Under a survey boat's hatch, the user plugs in the battery and the payload, changes the main fuse and greases two propeller shafts. One part should present all of these.

It carries:
- an XT60 panel plug, body 16 × 8, flange 28 × 14, bonded down by its flange so that a pull can't lift it out;
- a fuse holder, body 22 × 12 and 16 deep, with a 3 mm rim all round, by which it is bonded down too;
- a round SP13 socket, 13 across with flats at 11.6, 20 deep below the panel;
- two M8 × 1 grease nipples, 18 deep, each with a 4 mm line below and a grease gun's head above.

Place:
- The hull's plastic floor, nearly level, 95.5 above the base line. It can't be drilled.
- Free room: 200 across the boat and 85 along it. The hatch opening is about 240 up.
- Water on the floor must drain past.

Plugs are pushed and pulled by hand, with wet fingers. 60 a year.

The deepest fitting hangs 20 mm down and its lead must still bend, so the panel has to stand well off the floor. I make a bridge with its top 138 mm above the base line, some 42 mm over the floor and within reach of a hand.

The top is 3 mm thick and 120 × 36 mm. Walls of 2 mm stand along its front and back, cut away in the middle to leave four legs, each 20 mm wide. Leads come in between them and water drains through. The legs end in 8 mm feet turned inward, which give the adhesive an area to hold, as no screws are allowed.

Plug, fuse and socket sit in a row with their own shaped holes; the socket's flats keep it from turning. The nipples go on ears 70 mm either side of the middle, so the grease gun stays clear of the contacts.

So many openings in a hollow bridge suit printing in PA12, at 60 a year.

The part in FreeCAD (millimetres):

```python
"""Socket panel. A bridge on the counter, under the hatch. It carries the pack's plug, the main fuse, the payload's socket and the stern tubes' grease nipples."""

import math
import FreeCAD as App
import Part
from FreeCAD import Vector

BEAM = 460
WALL = 2.5  # of the formed shells
EDGE_R = 5
GLUE = 0.2
COUNTER_Z = 93  # the flat over the propellers
LINES = (  # y, height of the keel, then x and z of tunnel, sponson and chine
    (-375, 200, 26, 220, 46, 240, 70, 262),
    (-350, 141, 26, 160, 46, 180, 70, 204),
    (-325, 94, 28, 116, 46, 137, 66, 160),
    (-300, 66, 32, 96, 50, 108, 74, 137),
    (-270, 49, 38, 85, 62, 90, 100, 129),
    (-230, 37, 48, 80, 80, 74, 133, 120),
    (-170, 29, 60, 78, 106, 56, 167, 110),
    (-100, 29, 70, 74, 126, 40, 191, 101),
    (-20, 29, 74, 72, 139, 25, 204, 92),
    (60, 31, 76, 72, 146, 20, 205, 85),
    (140, 42, 78, 76, 149, 20, 204, 82),
    (200, 60, 80, 83, 150, 23, 204, 88),
    (228, 74, 80, 88, 150, 29, 204, 92),
    *((y, COUNTER_Z, 80, COUNTER_Z, 150, COUNTER_Z, 204, COUNTER_Z) for y in (292, 330, 375)),
)
CUTOUT_PLAY = 0.2  # of a housing in its double-D hole
SP13_D = 13
SP13_FLATS = 11.6
BEARER_SILL = 64
PANEL_Y, PANEL_Z, PANEL_W, PANEL_L, PANEL_T, PANEL_LEG, PANEL_FOOT = 300, 138, 120, 36, 3, 2, 8  # stands under the hatch
NIPPLE_X = 70
NIPPLE_Y = 291
NIPPLE_THREAD = 8
EAR_W = 18
PACK_PLUG_X = 40
FUSE_X = 2
PAYLOAD_SOCKET_X = -38
FUSE_BODY = (22, 12, 16)
XT60_H = 16
PACK_PLUG = App.Placement(Vector(PACK_PLUG_X, PANEL_Y, PANEL_Z + XT60_H / 2), App.Rotation(Vector(0, 1, 0), 90))
FUSE, PAYLOAD_SOCKET = Vector(FUSE_X, PANEL_Y, PANEL_Z), Vector(PAYLOAD_SOCKET_X, PANEL_Y, PANEL_Z)
BACKING_Z = COUNTER_Z + WALL + GLUE


def cached(function):
    """The function, with its results kept for the next call."""
    known = {}

    def recall(*args):
        if args not in known:
            known[args] = function(*args)
        return known[args]

    return recall


@cached
def faired(rows, at):
    """The row whose first size is at, on curves that pass through the given rows and never overshoot them."""
    rates = [[(v - u) / (b[0] - a[0]) for u, v in zip(a, b)] for a, b in zip(rows, rows[1:])]
    slopes = [rates[0], *([2 * p * q / (p + q) if p * q > 0 else 0 for p, q in zip(a, b)] for a, b in zip(rates, rates[1:])), rates[-1]]
    k = min(max(sum(r[0] <= at for r in rows), 1), len(rows) - 1) - 1
    h = rows[k + 1][0] - rows[k][0]
    u = (at - rows[k][0]) / h
    return [(1 + 2 * u) * (1 - u) ** 2 * a + u * (1 - u) ** 2 * h * p + u * u * (3 - 2 * u) * b + u * u * (u - 1) * h * q
            for a, b, p, q in zip(rows[k], rows[k + 1], slopes[k], slopes[k + 1])]


@cached
def section_z(x, y):
    """A section runs from the keel over the tunnel and the sponson to the chine, and levels out beyond it."""
    _, keel, tx, tz, sx, sz, cx, cz = faired(LINES, y)
    rise = (cz - sz) / (cx - sx)
    return faired(((-tx, tz), (0, keel), (tx, tz), (sx, sz), (cx, cz), (cx + 40, cz + 40 * rise), (BEAM, cz + 80 * rise)), x)[1]


def bottom_z(x, y, t):
    """The height of the bottom, eased over a batten's width."""
    if t:
        across, along = bottom_z(x + 2, y, 0) - bottom_z(x - 2, y, 0), bottom_z(x, y + 2, 0) - bottom_z(x, y - 2, 0)
        return bottom_z(x, y, 0) + t * math.hypot(1, across / 4, along / 4)
    batten = (-6, -2, 2, 6)
    return sum(section_z(abs(x + i), y + j) for i in batten for j in batten) / len(batten) ** 2


def bottom(t):
    """The bottom as one surface."""
    net = [[Vector(x, y, bottom_z(x, y, t)) for x in range(-224, 225, 8)] for y in range(-368, 369, 8)]
    surface = Part.BSplineSurface()
    surface.approximate(Points=net, DegMin=1, DegMax=3, Continuity=2, Tolerance=0.2, ParamType="ChordLength")
    return surface.toShape()


def rounded(box, along, r):
    """A box with the edges along one direction rounded."""
    return box.makeFillet(r, [e for e in box.Edges if abs(e.tangentAt(e.FirstParameter).dot(along)) > 0.5])


def double_d(d, flats, length):
    """A round with a flat on each side, from z = -length to length."""
    body = Part.makeCylinder(d / 2, 2 * length, Vector(0, 0, -length))
    return body.common(Part.makeBox(flats, 2 * d, 2 * length, Vector(-flats / 2, -d, -length)))


def cutouts(holes):
    """Double-D holes, which keep a housing from turning."""
    return [double_d(d + CUTOUT_PLAY, flats + CUTOUT_PLAY, 2 * WALL).translated(place) for place, d, flats in holes]


def xt60(width, height, start, end):
    """The keyed shell of an XT60 plug, lying along x."""
    y, z, c = width / 2, height / 2, height / 3
    outline = [(-y + c, -z), (y, -z), (y, z), (-y + c, z), (-y, z - c), (-y, -z + c), (-y + c, -z)]
    shell = Part.Face(Part.makePolygon([Vector(start, *point) for point in outline]))
    return shell.extrude(Vector(end - start, 0, 0))


# Bridge
height = PANEL_Z - BEARER_SILL
panel = Part.makeBox(PANEL_W, PANEL_L, height, Vector(-PANEL_W / 2, PANEL_Y - PANEL_L / 2, BEARER_SILL))
inside = Part.makeBox(PANEL_W, PANEL_L - 2 * PANEL_LEG, PANEL_Z - PANEL_T - BACKING_Z - PANEL_LEG,
                      Vector(-PANEL_W / 2, PANEL_Y - PANEL_L / 2 + PANEL_LEG, BACKING_Z + PANEL_LEG))
panel = panel.cut(rounded(inside, Vector(1, 0, 0), PANEL_LEG))
panel = panel.cut(Part.makeBox(PANEL_W, PANEL_L - 2 * PANEL_FOOT, height,
                               Vector(-PANEL_W / 2, PANEL_Y - PANEL_L / 2 + PANEL_FOOT, COUNTER_Z - height / 2)))

# Openings between the legs
opening_w, opening_h = PANEL_W - 5 * PANEL_FOOT, height - 4 * PANEL_T
opening = Part.makeBox(opening_w, 2 * PANEL_L, 2 * opening_h, Vector(-opening_w / 2, PANEL_Y - PANEL_L, BEARER_SILL - opening_h))
panel = panel.cut(rounded(opening, Vector(0, 1, 0), 2 * EDGE_R))

# Feet, shaped to the bottom
panel = panel.cut(bottom(WALL).translated(Vector(0, 0, GLUE)).extrude(Vector(0, 0, -height)))

# Ears for the grease nipples
front, back = NIPPLE_Y - EAR_W / 2, NIPPLE_Y + EAR_W / 2
tip = NIPPLE_X + EAR_W / 2
a, b = Vector(-NIPPLE_X, front, PANEL_Z), Vector(NIPPLE_X, front, PANEL_Z)
c, d = Vector(NIPPLE_X, back, PANEL_Z), Vector(-NIPPLE_X, back, PANEL_Z)
slot = Part.Wire([
    Part.LineSegment(a, b).toShape(),
    Part.Arc(b, Vector(tip, NIPPLE_Y, PANEL_Z), c).toShape(),
    Part.LineSegment(c, d).toShape(),
    Part.Arc(d, Vector(-tip, NIPPLE_Y, PANEL_Z), a).toShape(),
])
ears = Part.Face(slot).extrude(Vector(0, 0, -PANEL_T))
panel = panel.fuse(ears).removeSplitter()
for x in (-NIPPLE_X, NIPPLE_X):
    panel = panel.cut(Part.makeCylinder((NIPPLE_THREAD + 2 * CUTOUT_PLAY) / 2, 3 * PANEL_T, Vector(x, NIPPLE_Y, PANEL_Z - 2 * PANEL_T)))

# Plug, fuse and socket
plug = xt60(XT60_H + CUTOUT_PLAY, XT60_H / 2 + CUTOUT_PLAY, 0, XT60_H)
panel = panel.cut(plug.transformed(PACK_PLUG.toMatrix()))
fuse_size = Vector(*(size + CUTOUT_PLAY for size in FUSE_BODY))
panel = panel.cut(Part.makeBox(fuse_size.x, fuse_size.y, fuse_size.z, FUSE - fuse_size * 0.5))
for hole in cutouts([(PAYLOAD_SOCKET, SP13_D, SP13_FLATS)]):
    panel = panel.cut(hole)

result = panel.removeSplitter()
Part.show(result)
```
